- Holds and seals a position switch beside a rail on an air cylinder. Datum: the clamping screw's axis where it meets the rail's top.
- Rail: 8 mm wide, with a 3.4 mm slot between lips 1.1 mm thick; the cylinder's flat lies 5.8 mm below its top.
- M3 x 8 screw with 1.2 mm of washers, the widest 8 mm, into a nut 2.4 mm thick under the lips; 0.5 to 0.7 N m. The case must not twist.
- Board: 20.9 x 4.6 x 0.8 mm, from -2.75 to 18.15 mm along the rail, centred 7.5 mm to its side, upper face 0.8 mm below the datum. A slot 1.6 mm wide is open at its screw end.
- On the same line: a cable grommet with a 4.9 mm neck at 0.2 mm, for a 1 mm wall, and a 3.1 mm window stem at 12.2 mm.
- Filled with resin from below; IP67, -10 to 60 °C.
- Top within 13 mm of the flat. 40,000 a year.

The screw squeezes plastic for years, so I choose PBT with 30% glass. The case is an open-bottomed box, 23 x 6.7 x 9.75 mm, with walls of about 0.85 mm and a 1 mm roof, and a tab that reaches over the rail. The mould parts at the tab's underside, with 0.5° of draft each way.

The tab is 3.4 mm thick. With washers and lips that leaves 2.3 mm of the screw in the nut. Two keys, 3.1 mm wide, run in the 3.4 mm slot and stop the case from twisting. The box ends 0.25 mm above the cylinder's flat, so the tab always seats first.

Inside, four ledges set the board's height, and a small rib on the end wall fits the board's open slot, to keep the board from going in end for end. The rib is 1 mm wide and stands 0.7 mm out from the wall. That leaves 20.6 mm to the far wall, 0.3 mm less than the board's length; a rib 0.5 mm out would leave 20.8 mm, and a board routed 0.1 mm short would slip in reversed. At the roof the rib stays 0.1 mm clear of the grommet's hole, and the grommet's soft barb gives way 0.4 mm to it. The resin's 1.2 mm needle goes in through the board's slot beside the rib, so I ask the board's designer to make that slot 1.95 mm deep instead of 1.75 mm, which keeps 1.5 mm free for the needle. The flared mouth leads the board in. Above, the roof has a 4.7 mm hole for the grommet and a 3.3 mm hole with a raised rim for the window.

The part in FreeCAD (millimetres):

```python
"""Switch case. Its origin is on the cylinder's flat, under the middle of the slot, at the case's tab end.
x runs along the rail and z away from the flat, so the brief's datum is at (3.8, 0, 5.8). The mould parts at the tab's underside."""

import math

import FreeCAD as App
import Part
from FreeCAD import Vector

EDGE = 0.3  # lead-ins and broken edges
RAIL_W = 8
RAIL_H = 5.8
CASE_LENGTH, CASE_W, CASE_H, CASE_R = 23, 6.7, 10, 0.3
CASE_PLAY = 0.15  # beside the rail
CASE_LIFT = 0.25  # over the cylinder's flat, so that the tab always seats on the rail first
CASE_Y = -(RAIL_W / 2 + CASE_PLAY + CASE_W / 2)
CASE_WALL, CASE_ROOF = 0.85, 1
ROOM_LENGTH, ROOM_W, ROOM_H = CASE_LENGTH - 2 * CASE_WALL, CASE_W - 2 * CASE_WALL, CASE_H - CASE_ROOF
DRAFT, KEY_DRAFT = 0.5, 5
ROOT_R = 0.25  # inside corners
TAB_W, TAB_T, TAB_R = 7.6, 3.4, 1
TAB_TOP, SCREW_X = RAIL_H + TAB_T, TAB_W / 2
TAB_HOLE_D = 3.4  # for M3
KEY_LENGTH, KEY_W, KEY_H, KEY_PITCH = 1.4, 3.1, 0.7, 5.6  # run in the rail's mouth
LEAD_X = 4
WINDOW_X, WINDOW_D = 16, 3.3
BEZEL_FOOT_D, BEZEL_TOP_D, BEZEL_MOUTH_D, BEZEL_H = 4.8, 4.6, 3.7, 0.8
LEDGE_X, LEDGE_W, LEDGE_OUT = 8.2, 0.8, 0.7  # the board's seats, two here and two in the tab end's corners
CLOCK_RIB_D, CLOCK_RIB_OUT = 1, 0.7  # keeps the board from going in end for end, even if routed a little short
GROMMET_HOLE_D = 4.7
BOARD_TOP = 5
BOARD_T = 0.8


def rectangle(x, y, length, width, radius=0):
    """The corners (x, y, radius) of a rectangle centred on x, y."""
    return [(x - length / 2, y - width / 2, radius), (x + length / 2, y - width / 2, radius),
            (x + length / 2, y + width / 2, radius), (x - length / 2, y + width / 2, radius)]


def outline(corners, z, inset=0):
    """The wire through these square corners (x, y, radius), anticlockwise, at height z."""
    points = [Vector(x, y, z) for x, y, _ in corners]
    bends = []
    for i, (x, y, radius) in enumerate(corners):
        before = (points[i] - points[i - 1]).normalize()
        after = (points[(i + 1) % len(points)] - points[i]).normalize()
        turn = before.cross(after).z  # 1 at an outside corner, -1 at an inside one
        inward = after - before
        corner = points[i] + inward * (inset * turn)
        if radius:
            radius -= inset * turn
        bends.append((corner - before * radius,
                      corner + inward * (radius * (1 - math.sqrt(0.5))),
                      corner + after * radius,
                      radius))
    edges = []
    for i, (start, middle, end, radius) in enumerate(bends):
        edges.append(Part.LineSegment(bends[i - 1][2], start).toShape())
        if radius:
            edges.append(Part.Arc(start, middle, end).toShape())
    return Part.Wire(edges)


def drafted(corners, z, height, draft):
    """A prism from height z, up or down, that narrows away from there."""
    inset = abs(height) * math.tan(math.radians(draft))
    return Part.makeLoft([outline(corners, z), outline(corners, z + height, inset)], True, True)


def edges_at(shape, z):
    """The edges that lie at height z."""
    return [edge for edge in shape.Edges if all(abs(vertex.Z - z) < 1e-4 for vertex in edge.Vertexes)]


def case_room():
    """The hollow of the switch case, open toward the cylinder."""
    room = drafted(rectangle(CASE_LENGTH / 2, CASE_Y, ROOM_LENGTH, ROOM_W, CASE_R), 0, ROOM_H, DRAFT)
    room = room.makeFillet(ROOT_R, edges_at(room, ROOM_H))
    # Lead-in for the board
    lead_in = rectangle(CASE_LENGTH / 2, CASE_Y, ROOM_LENGTH + 2 * EDGE, ROOM_W + 2 * EDGE, CASE_R + EDGE)
    room = room.fuse(drafted(lead_in, CASE_LIFT, 2 * EDGE, 30)).removeSplitter()
    # Ledges on both sides of the lead, whose pull holds the board flat on them, and the clocking rib
    for y in (CASE_Y - ROOM_W / 2, CASE_Y + ROOM_W / 2):
        for x, length in ((LEDGE_X, LEDGE_W), (CASE_WALL, 2 * LEDGE_W)):
            ledge = rectangle(x, y, length, 2 * LEDGE_OUT)
            room = room.cut(drafted(ledge, ROOM_H, BOARD_TOP - ROOM_H, DRAFT))
    rib_h = ROOM_H - (BOARD_TOP - 2 * BOARD_T)
    rib = Part.makeCone(CLOCK_RIB_D / 2 - rib_h * math.tan(math.radians(DRAFT)), CLOCK_RIB_D / 2, rib_h,
                        Vector(CASE_WALL + CLOCK_RIB_OUT - CLOCK_RIB_D / 2, CASE_Y, ROOM_H - rib_h))
    return room.cut(rib).removeSplitter()


room = case_room()
case_outline = rectangle(CASE_LENGTH / 2, CASE_Y, CASE_LENGTH, CASE_W, CASE_R)
case = drafted(case_outline, RAIL_H, CASE_H - RAIL_H, DRAFT)
case = case.fuse(drafted(case_outline, RAIL_H, CASE_LIFT - RAIL_H, DRAFT)).removeSplitter()
case = case.makeFillet(CASE_R / 2, edges_at(case, CASE_H))

# Tab over the slot, and its two keys
tab_outline = case_outline[:3] + [
    (TAB_W, CASE_Y + CASE_W / 2, 2 * ROOT_R),
    (TAB_W, TAB_W / 2, TAB_R),
    (0, TAB_W / 2, TAB_R),
]
case = case.fuse(drafted(tab_outline, RAIL_H, TAB_T, DRAFT)).removeSplitter()
for x in (SCREW_X - KEY_PITCH / 2, SCREW_X + KEY_PITCH / 2):
    case = case.fuse(drafted(rectangle(x, 0, KEY_LENGTH, KEY_W), RAIL_H, -KEY_H, KEY_DRAFT))
case = case.removeSplitter()
case = case.cut(Part.makeCylinder(TAB_HOLE_D / 2, TAB_T + 2 * EDGE, Vector(SCREW_X, 0, RAIL_H - EDGE)))
case = case.cut(Part.makeCone(TAB_HOLE_D / 2, TAB_HOLE_D / 2 + EDGE, EDGE, Vector(SCREW_X, 0, TAB_TOP - EDGE)))

# Rim round the window
case = case.fuse(Part.makeCone(BEZEL_FOOT_D / 2, BEZEL_TOP_D / 2, BEZEL_H, Vector(WINDOW_X, CASE_Y, CASE_H)))
case = case.removeSplitter().cut(room)
for x, d in ((WINDOW_X, WINDOW_D), (LEAD_X, GROMMET_HOLE_D)):
    depth = CASE_ROOF + ROOT_R
    case = case.cut(Part.makeCylinder(d / 2, 2 * depth, Vector(x, CASE_Y, CASE_H - depth)))
mouth = (BEZEL_MOUTH_D - WINDOW_D) / 2
case = case.cut(Part.makeCone(WINDOW_D / 2, BEZEL_MOUTH_D / 2, mouth,
                              Vector(WINDOW_X, CASE_Y, CASE_H + BEZEL_H - mouth)))

result = case.removeSplitter()
Part.show(result)
```
